Frame for two worm drives inside a camera head. Datum: pan axis, x right, y rear, z up from the tripod face; mm.
- Pan bearings 22 × 6 from z 26.5 and 37.5; a 0.6 wave washer under the upper.
- Worms along y at (x −22.5, z 39.5) and (22.5, 22.5). Bearings 11 × 5 between |y| 10 and 15; M12×1 plugs, 4 long, behind.
- Gearmotors: face y −18, pilot 9, M3 at 16 either side of each worm, z 32.5 left, 29.5 right.
- Flanged tilt bearings, 15, flange seats x ±14.7, z 61.5.
- Limit switches: face x −12, M2 at y ±13.25, z 53.95 and 60.45.
- Case posts at z 29.5: (±40.5, −6) for 2.9 tapping screws, (±40.5, 20.5) with pilots 5.2, 1.5 high.
- Boards: M2.5 at (−11.5, 22.4), (14.9, 22.4), z 39; M2 at (33.2, −6), (42.4, 5.9), z 39.7.
- Room: |x| 45, rear y 25.3, but y 24.5 at the cell's fuse, which is 4 wide at x −33 and stands from z 24 to 36.
- Loads: 82 N along the right worm, 114 N along the left, up to 230 N per pan bearing.
- 20,000 yearly.

Every gear centre depends on this piece, so all the bearing seats belong in one casting. Zinc die casting gives thin drafted walls and small cored holes in one shot. It is heavy, which I accept for this part only.

A 2.5 mm plate lies at the case posts' height. The left worm's lugs and the tilt uprights rise from it, and the right worm's lugs hang below. A central boss takes the pan bearings, and a block ties the uprights to it.

The lugs are 15 mm round: 2 mm of wall about the 11 mm seats, 1.5 mm about the M12 thread. Slides at front and rear core them undersize. Motor pilot, both bearing seats and plug thread are then cut in line from the rear, which keeps each worm straight.

The lower pan seat is 21.985 mm for a press fit. The upper is 22.01 mm, so its bearing can slide as the wave washer pushes it. One flat face at y −18 serves both motors.

CAD program (FreeCAD, mm):

```python
"""Chassis."""

import math
import FreeCAD as App
import Part
from FreeCAD import Vector

TILT_Z = 61.5  # height of the tilt axis; it crosses the pan axis
PAN_BEARING_D, PAN_BEARING_W, LOWER_BEARING_Z, UPPER_BEARING_Z = 22, 6, 26.5, 37.5  # 6900
PRELOAD_GAP = 0.6
LOWER_SEAT_D, UPPER_SEAT_D = PAN_BEARING_D - 0.015, PAN_BEARING_D + 0.01  # pressed; sliding under the wave washer
SPACER_Z = LOWER_BEARING_Z + PAN_BEARING_W
BOSS_TOP = UPPER_BEARING_Z + PAN_BEARING_W
PAN_MODULE, PAN_TEETH, TILT_MODULE, TILT_TEETH = 0.6, 60, 0.7, 50
WHEEL_W = 6
WORM_PITCH_D = 9
WORM_SHOULDER = 10
WORM_BEARING_D = 11
WORM_BEARING_W = 5
WORM_PLUG_D = 12
WORM_PLUG_L = 4
MOTOR_FACE = -18
MOTOR_OFFSET = 7
MOTOR_PILOT = 9
EAR_PITCH = 32
WORM_X = (PAN_MODULE * PAN_TEETH + WORM_PITCH_D) / 2
TILT_WORM_Z = TILT_Z - (TILT_MODULE * TILT_TEETH + WORM_PITCH_D) / 2
WORM_SEAT_END = WORM_SHOULDER + WORM_BEARING_W
CLUTCH_WASHER_T = 1
SEAT_TOP = LOWER_BEARING_Z - CLUTCH_WASHER_T
PAN_WORM_Z = SEAT_TOP - WHEEL_W / 2
PLATE_Z, PLATE_T, PLATE_HALF_W, PLATE_REAR = 29.5, 2.5, 44.7, 25
PLATE_TOP = PLATE_Z + PLATE_T
BOSS_R, SHOULDER_D, STOCK = 13.3, 18.5, 0.3
LUG_R, LUG_INNER, LUG_END, LUG_TAPPED = 7.5, 11.9, WORM_SEAT_END + WORM_PLUG_L, 4.5
EAR_BOSS_R, EAR_BOSS_END, EAR_TAPPED = 3, -10.5, 5
UPRIGHT_X, UPRIGHT_R, UPRIGHT_FACE, UPRIGHT_CUT_Z = (11.35, 15.25), 9.3, 14.7, 50
TILT_BEARING_D = 15
TILT_SEAT_D = TILT_BEARING_D - 0.01
CASE_SCREW_X = 40.5
CASE_SCREW_Y = (-36.2, 20.5)
CHASSIS_SCREW_Y = -6
CASE_SCREWS = [(side * CASE_SCREW_X, y) for y in CASE_SCREW_Y for side in (-1, 1)]
CHASSIS_SCREWS = [(side * CASE_SCREW_X, CHASSIS_SCREW_Y) for side in (-1, 1)]
CELL_LEAD_X = -33
LEAD_NOTCH = (6, 4)
SWITCH_FACE, SWITCH_Y, SWITCH_Z, SWITCH_WING = -12, 13.25, 57.2, (16, 62.8)
SWITCH_HOLES = (-3.25, 3.25)
BODY = 96
MAIN_Z = 39
MAIN_SCREWS = [(-11.5, 22.4), (14.9, 22.4)]
GAUGE_Z = 39.7
GAUGE_SCREWS = [(33.2, -6), (42.4, 5.9)]


def tan(degrees):
    return math.tan(math.radians(degrees))


def rectangle(x, y, z, inset, corner):
    """The outline over the spans x and y at height z, moved in by inset."""
    x0, x1 = min(x) + inset, max(x) - inset
    y0, y1 = min(y) + inset, max(y) - inset
    if not corner:
        return Part.makePolygon([Vector(x0, y0, z), Vector(x1, y0, z), Vector(x1, y1, z), Vector(x0, y1, z), Vector(x0, y0, z)])
    r = corner - inset
    k = r * (1 - math.sqrt(0.5))
    a, b = Vector(x0 + r, y0, z), Vector(x1 - r, y0, z)
    c, d = Vector(x1, y0 + r, z), Vector(x1, y1 - r, z)
    e, f = Vector(x1 - r, y1, z), Vector(x0 + r, y1, z)
    g, h = Vector(x0, y1 - r, z), Vector(x0, y0 + r, z)
    curves = [
        Part.LineSegment(a, b), Part.Arc(b, Vector(x1 - k, y0 + k, z), c),
        Part.LineSegment(c, d), Part.Arc(d, Vector(x1 - k, y1 - k, z), e),
        Part.LineSegment(e, f), Part.Arc(f, Vector(x0 + k, y1 - k, z), g),
        Part.LineSegment(g, h), Part.Arc(h, Vector(x0 + k, y0 + k, z), a),
    ]
    return Part.Wire([curve.toShape() for curve in curves])


def pad(x, y, z, draft, corner=0):
    """A rib or block over the spans x and y that grows from z[0] to z[1] with draft."""
    inset = abs(z[1] - z[0]) * tan(draft)
    return Part.makeLoft([rectangle(x, y, z[0], 0, corner), rectangle(x, y, z[1], inset, corner)], True, True)


def slot(x, y, z, length, r):
    """The outline of a slot along x, with length between its centres."""
    x0, x1 = x - length / 2, x + length / 2
    a, b = Vector(x0, y - r, z), Vector(x1, y - r, z)
    c, d = Vector(x1, y + r, z), Vector(x0, y + r, z)
    curves = [
        Part.LineSegment(a, b), Part.Arc(b, Vector(x1 + r, y, z), c),
        Part.LineSegment(c, d), Part.Arc(d, Vector(x0 - r, y, z), a),
    ]
    return Part.Wire([curve.toShape() for curve in curves])


def post(start, way, d, length, draft=0):
    """A boss or hole of diameter d at start that runs along way with draft."""
    if draft:
        return Part.makeCone(d / 2, d / 2 - length * tan(draft), length, Vector(*start), way)
    return Part.makeCylinder(d / 2, length, Vector(*start), way)


def turned(*outline):
    """The solid of revolution about z of an outline of (radius, z)."""
    points = [Vector(r, 0, z) for r, z in outline]
    face = Part.Face(Part.makePolygon(points + points[:1]))
    return face.revolve(Vector(0, 0, 0), Vector(0, 0, 1), 360)


def placed(shape, start, way):
    """The shape with its origin at start and its z axis along way."""
    return shape.transformed(App.Placement(Vector(*start), App.Rotation(Vector(0, 0, 1), way)).toMatrix())


def tapped(start, way, size, drill, thread, depth):
    """A blind tapped hole: the thread at its major diameter, then the tap drill with its point."""
    hole = turned((0, 0), (size / 2, 0), (size / 2, thread), (drill / 2, thread), (drill / 2, depth), (0, depth + drill / 2 / tan(59)))
    return placed(hole, start, way)


def both(span, side):
    return side * span[0], side * span[1]


UP, DOWN, LEFT, BACK, FRONT = Vector(0, 0, 1), Vector(0, 0, -1), Vector(-1, 0, 0), Vector(0, 1, 0), Vector(0, -1, 0)


def round_topped(radius, height):
    """The outline, in the XZ plane, of a drafted lug that is round about the origin and stands on z = -height."""
    foot = radius + height * tan(1)
    x, z = radius * math.cos(math.radians(1)), radius * math.sin(math.radians(1))
    right, left = Vector(x, 0, z), Vector(-x, 0, z)
    arc = Part.Arc(right, Vector(0, 0, radius), left).toShape()
    sides = Part.makePolygon([left, Vector(-foot, 0, -height), Vector(foot, 0, -height), right])
    return Part.Face(Part.Wire([arc] + sides.Edges))


def worm_lug(x, z_plate, z_axis, y):
    """A drafted lug between y[0] and y[1] at its tip, round about a worm's axis."""
    way, rise = math.copysign(1, z_axis - z_plate), abs(z_axis - z_plate)
    spread = (rise + LUG_R) * tan(0.75)
    outline = round_topped(LUG_R, rise)
    if way < 0:
        outline = outline.rotated(Vector(0, 0, 0), Vector(0, 1, 0), 180)
    lug = outline.translated(Vector(x, y[0] - 1, z_axis)).extrude(Vector(0, y[1] - y[0] + 2, 0))
    return lug.common(pad((x - 9, x + 9), (y[0] - spread, y[1] + spread), (z_plate, z_axis + way * (LUG_R + 1)), 0.75))


def upright(side):
    """The wall that holds a tilt bearing; the left one has wings for the limit switches."""
    outline = round_topped(UPRIGHT_R, TILT_Z - PLATE_TOP).rotated(Vector(0, 0, 0), Vector(0, 0, 1), 90)
    wall = outline.translated(Vector(-BODY / 2, 0, TILT_Z)).extrude(Vector(BODY, 0, 0))
    if side < 0:
        wall = wall.fuse(pad((-BODY / 2, 0), (-SWITCH_WING[0], SWITCH_WING[0]), (PLATE_TOP, SWITCH_WING[1]), 0.6)).removeSplitter()
    return wall.common(pad(both(UPRIGHT_X, side), (-BODY / 2, BODY / 2), (PLATE_TOP, TILT_Z + UPRIGHT_R + 1), 0.6))


WORM_SEATS = [(-WORM_X, PLATE_TOP, TILT_WORM_Z), (WORM_X, PLATE_Z, PAN_WORM_Z)]  # x, plate face, axis
EAR_SCREWS = [(x + side * EAR_PITCH / 2, z + math.copysign(MOTOR_OFFSET, x)) for x, _, z in WORM_SEATS for side in (-1, 1)]  # x, z
SWITCH_SCREWS = [(side * SWITCH_Y, SWITCH_Z + z) for side in (-1, 1) for z in SWITCH_HOLES]  # y, z
UPPER_SHOULDER = UPPER_BEARING_Z - PRELOAD_GAP


def lug_cores(side):
    """The cored holes in the front (-1) or rear (1) lugs; the front ones have a lead-in for the motor's pilot."""
    face, r = (MOTOR_FACE, MOTOR_PILOT / 2) if side < 0 else (LUG_END, WORM_BEARING_D / 2)
    core = turned((0, -1), (r + 0.3, -1), (r + 0.3, 0), (r - STOCK, 0.6), (r - STOCK - 0.3, 8), (0, 8))
    return [placed(core, (x, face, z), Vector(0, -side, 0)) for x, _, z in WORM_SEATS]


def chassis_casting():
    seat, front = PAN_BEARING_D / 2 - STOCK, MOTOR_FACE - 1
    # the plate's front corners lie beyond the motor face and are cut off with it
    casting = pad((-PLATE_HALF_W, PLATE_HALF_W), (front - 5, PLATE_REAR), (PLATE_Z, PLATE_TOP), 1.5, 3.5)
    casting = casting.cut(pad((CELL_LEAD_X - LEAD_NOTCH[0] / 2, CELL_LEAD_X + LEAD_NOTCH[0] / 2), (PLATE_REAR - LEAD_NOTCH[1], PLATE_REAR + LEAD_NOTCH[1]),
                              (PLATE_TOP, PLATE_Z), 3, 2))  # the cell's fuse and lead pass here
    parts = [
        post((0, 0, PLATE_TOP), UP, 2 * BOSS_R, BOSS_TOP - PLATE_TOP, 1.5),
        pad((-BOSS_R, BOSS_R), (-UPRIGHT_R, UPRIGHT_R), (PLATE_TOP, BOSS_TOP), 1),  # ties the uprights to the boss
        post((0, 0, PLATE_Z), DOWN, 2 * BOSS_R, PLATE_Z - LOWER_BEARING_Z, 2),
    ]
    for seat_place in WORM_SEATS:
        parts.append(worm_lug(*seat_place, (front, -LUG_INNER)))
        parts.append(worm_lug(*seat_place, (LUG_INNER, LUG_END)))
    for x, z in EAR_SCREWS:
        for z_plate, z_end in ((PLATE_TOP, z + EAR_BOSS_R), (PLATE_Z, z - EAR_BOSS_R)):
            if not PLATE_Z <= z_end <= PLATE_TOP:
                parts.append(pad((x - EAR_BOSS_R, x + EAR_BOSS_R), (front, EAR_BOSS_END), (z_plate, z_end), 2))
    for side in (-1, 1):
        parts.append(upright(side))
        parts.append(pad((LUG_R - WORM_X - 3, -UPRIGHT_X[0] - 1), both((LUG_INNER + 0.3, SWITCH_WING[0] - 0.5), side),
                         (PLATE_TOP, TILT_WORM_Z + LUG_R - 1.5), 0.75))  # ties a lug to the upright
        for z in ((PLATE_TOP, PLATE_TOP + 3.5), (PLATE_Z, PLATE_Z - 3.5)):  # stiffening ribs
            parts.append(pad(both((CASE_SCREW_X - 1, CASE_SCREW_X + 1), side), (CHASSIS_SCREW_Y + 4.5, 15), z, 2))
    parts.append(pad((-WORM_X - 6, WORM_X - LUG_R - 1), (21, 23), (PLATE_Z, PLATE_Z - 3.5), 2))
    for places, d, top in ((MAIN_SCREWS, 5, MAIN_Z), (GAUGE_SCREWS, 4.3, GAUGE_Z)):
        for x, y in places:
            parts.append(post((x, y, PLATE_TOP), UP, d, top - PLATE_TOP, 1))
    for part in parts:
        casting = casting.fuse(part)
    casting = casting.removeSplitter()

    casting = casting.cut(Part.makeBox(BODY, 20, BODY, Vector(-BODY / 2, MOTOR_FACE - 20, 0)))  # one flat face for both motors
    for core in lug_cores(-1) + lug_cores(1):
        casting = casting.cut(core)
    casting = casting.cut(turned(
        (0, LOWER_BEARING_Z), (seat, LOWER_BEARING_Z), (seat - 0.25, SPACER_Z - STOCK), (SHOULDER_D / 2 + 0.1, SPACER_Z - STOCK), (SHOULDER_D / 2 - 0.1, UPPER_SHOULDER + STOCK),
        (seat - 0.25, UPPER_SHOULDER + STOCK), (seat, BOSS_TOP - 0.7), (seat + 0.7, BOSS_TOP), (0, BOSS_TOP)))

    # a hole locates on one pilot of the shell, a slot takes its shrinkage
    casting = casting.cut(post((*CASE_SCREWS[2], PLATE_Z), UP, 5.3, PLATE_T, 3))
    casting = casting.cut(Part.makeLoft([slot(*CASE_SCREWS[3], PLATE_Z, 0.4, 5.3 / 2),
                                         slot(*CASE_SCREWS[3], PLATE_TOP, 0.4, 5.3 / 2 - PLATE_T * tan(3))], True, True))
    for x, y in CHASSIS_SCREWS:
        casting = casting.cut(post((x, y, PLATE_Z), UP, 3.6, PLATE_T, 3))
    return casting


tight, bore = LOWER_SEAT_D / 2, TILT_SEAT_D / 2
chassis = chassis_casting()
chassis = chassis.cut(turned((0, LOWER_BEARING_Z), (tight + 0.4, LOWER_BEARING_Z), (tight, LOWER_BEARING_Z + 0.4), (tight, SPACER_Z), (0, SPACER_Z)))
chassis = chassis.cut(post((0, 0, UPPER_SHOULDER), UP, UPPER_SEAT_D, BOSS_TOP - UPPER_SHOULDER))
for x, _, z in WORM_SEATS:  # motor pilot, both bearing seats and the plug's thread, cut in line
    chassis = chassis.cut(post((x, LUG_END + 1, z), FRONT, MOTOR_PILOT, LUG_END + 1 - MOTOR_FACE))
    chassis = chassis.cut(post((x, LUG_END + 1, z), FRONT, WORM_BEARING_D, LUG_END + 1 + WORM_SEAT_END))
    chassis = chassis.cut(post((x, LUG_END + 1, z), FRONT, WORM_PLUG_D, 1 + LUG_TAPPED))
cut_y, cut_z = (-SWITCH_WING[0], SWITCH_WING[0]), (UPRIGHT_CUT_Z, TILT_Z + UPRIGHT_R + 1)
chassis = chassis.cut(pad((SWITCH_FACE, SWITCH_FACE + 1), cut_y, cut_z, 0))
for side in (-1, 1):
    chassis = chassis.cut(pad(both((UPRIGHT_FACE, UPRIGHT_FACE + 1), side), cut_y, cut_z, 0))
    tilt_seat = turned((0, 0), (bore + 0.3, 0), (bore, 0.3), (bore, 4), (0, 4))
    chassis = chassis.cut(placed(tilt_seat, (side * UPRIGHT_FACE, 0, TILT_Z), Vector(-side, 0, 0)))
for y, z in SWITCH_SCREWS:
    chassis = chassis.cut(post((SWITCH_FACE, y, z), LEFT, 2, 4))
for x, z in EAR_SCREWS:
    chassis = chassis.cut(tapped((x, MOTOR_FACE, z), BACK, 3, 2.5, EAR_TAPPED, EAR_TAPPED + 0.8))
for x, y in MAIN_SCREWS:
    chassis = chassis.cut(tapped((x, y, MAIN_Z), DOWN, 2.5, 2.05, 6, 7.5))
for x, y in GAUGE_SCREWS:
    chassis = chassis.cut(tapped((x, y, GAUGE_Z), DOWN, 2, 1.6, 5, 6))

result = chassis.removeSplitter()
Part.show(result)
```
